Upper deck of a spraying drone's frame. It closes the arm clamps from above and carries the electronics. 300 a year; spray and fertiliser reach it.

Positions in mm from the frame's centre, x to the nose:
- M4 cap screws into clamps, mirrored to all quadrants: (138.2, 191.6), (183.9, 171.3), (104.5, 115.8), (150.2, 95.5), (232, 25), (166, 25).
- M4 tank-rim screws: (±123.5, ±167).
- Electronics, M3 from above, no access below: (±42.5, 0); (−99, 68), (−33, 68), (25, 68), (119, 68); (−107, −66), (−29, −66), (31, −66), (105, −66).
- Grommet holes: 30 mm at (0, ±74) and (150, ±58); 14 mm at (±174, ±150).
- Upright panels' tabs, along y, 20 × 3: x = ±185.5, y = ±54, ±94, ±134. Along x, 20 × 2.5: (±70, ±140).
- Tank lobes fill |x| < 115 beyond |y| = 150.
- A clamp pulls down with up to 2.1 kN on its two screws.

Everything here is a hole or an edge in one plane, so I laser-cut the plate from 2.5 mm 6061 and anodise it. If the top plate took a clamp's whole 2.1 kN, each 7 mm screw head would press with 1.05 kN on a shear edge of π × 7 × 2.5 = 55 mm², or 19 MPa.

The outline follows the neighbours. Two notches clear the tank lobes by 2.5 mm in x and 4 mm in y, with 28 mm radii in their inner corners. A tongue 62 mm wide runs out to x = ±243 over the nose and tail clamps.

Nobody can hold a nut under the closed deck, so the ten electronics holes are 4.2 mm for self-clinching M3 nuts. These are drilled in a jig. Screw holes are 4.5 mm, and the panels' slots are 0.3 mm wider than their tabs.

CAD program (CadQuery, mm):

```python
"""Top plate."""

import cadquery as cq

ROOT_X, ROOT_Y, SWEEP = 168, 197, 66  # where a diagonal arm leaves the frame, and its angle to x
ARMS = [
    ("front left", (ROOT_X, ROOT_Y), SWEEP),
    ("rear left", (-ROOT_X, ROOT_Y), 180 - SWEEP),
    ("front right", (ROOT_X, -ROOT_Y), -SWEEP),
    ("rear right", (-ROOT_X, -ROOT_Y), 180 + SWEEP),
    ("tail", (0, 0), 180),
    ("nose", (0, 0), 0),
]
CLAMP_BOLT_Y = 25
LONG_CLAMPS, SHORT_CLAMPS = (-17, -100), (232, 166)
CLINCH = {3: (4.2, 6.3, 1.5), 4: (5.4, 7.9, 2)}  # self-clinching nuts by thread: hole, body, height
DECK_T = 2.5
DECK_CORNER = [(243, 31, 6), (191.5, 31, 4), (191.5, 178, 4), (144, 206, 4), (117.5, 206, 3), (117.5, 146, 28)]
GRILLE_X = 184
GRILLE_Y = 94
GRILLE_WALL = 3
GRILLE_TABS = (-40, 0, 40)
GRILLE_TAB_L = 20
SIDE_Y = 140
SIDE_TABS = (-70, 70)
SIDE_TAB_L = 20
RIM_X = 123.5
RIM_SCREW_Y = 167
DECK_PORTS, FLOOR_PORTS, PORT_D = [(0, 74), (0, -74)], [(150, 58), (150, -58)], 30
LEAD_PORTS, LEAD_PORT_D = [(174, 150), (-174, 150), (174, -150), (-174, -150)], 14
AVIONICS = [
    ("Flight controller", (0, 0), 73, 46, 18, 90), ("Power module", (-66, 68), 54, 40, 14, 45), ("CAN hub", (68, -66), 62, 50, 16, 60),
    ("Radio", (-68, -66), 66, 52, 26, 110), ("Spray controller", (72, 68), 82, 48, 20, 120),
]
EAR = 6
ROOTS = [cq.Location((x, y, 0), (0, 0, 1), angle) for _, (x, y), angle in ARMS]
CLAMPS = [root * cq.Location((s, 0, 0)) for k, root in enumerate(ROOTS) for s in (LONG_CLAMPS if k < 4 else SHORT_CLAMPS)]
BOLTS = [(clamp * cq.Location((0, y, 0))).toTuple()[0][:2] for clamp in CLAMPS for y in (CLAMP_BOLT_Y, -CLAMP_BOLT_Y)]
AVIONIC_SCREWS = [(x + side * (length / 2 + EAR), y) for _, (x, y), length, *_ in AVIONICS for side in (1, -1)]
RIM_SCREWS = [(sx * RIM_X, sy * RIM_SCREW_Y) for sy in (1, -1) for sx in (1, -1)]


def deck():
    """What both frame plates share: outline, cable ports and the slots of the grilles and side walls."""
    half = [(x, y) for x, y, _ in DECK_CORNER] + [(-x, y) for x, y, _ in DECK_CORNER[::-1]]
    body = cq.Workplane("XY").polyline(half + [(x, -y) for x, y in half[::-1]]).close().extrude(DECK_T)
    for x, y, r in DECK_CORNER:
        body = (
            body.edges("|Z")
            .filter(lambda e: abs(abs(e.Center().x) - x) < 0.01 and abs(abs(e.Center().y) - y) < 0.01)
            .fillet(r)
        )
    return (
        body.faces(">Z").workplane(origin=(0, 0, DECK_T))
        .pushPoints(FLOOR_PORTS).hole(PORT_D)
        .pushPoints(LEAD_PORTS).hole(LEAD_PORT_D)
        .pushPoints([(sx * (GRILLE_X + GRILLE_WALL / 2), sy * (GRILLE_Y + tab)) for sx in (1, -1) for sy in (1, -1) for tab in GRILLE_TABS])
        .slot2D(GRILLE_TAB_L + GRILLE_WALL + 0.3, GRILLE_WALL + 0.3, 90).cutThruAll()
        .pushPoints([(x, side * SIDE_Y) for x in SIDE_TABS for side in (1, -1)])
        .slot2D(SIDE_TAB_L + DECK_T + 0.3, DECK_T + 0.3).cutThruAll()
    )


plate = deck().faces(">Z").workplane(origin=(0, 0, DECK_T))
for places, d in ((BOLTS + RIM_SCREWS, 4.5), (AVIONIC_SCREWS, CLINCH[3][0]), (DECK_PORTS, PORT_D)):
    plate = plate.pushPoints(places).hole(d)

result = plate
```
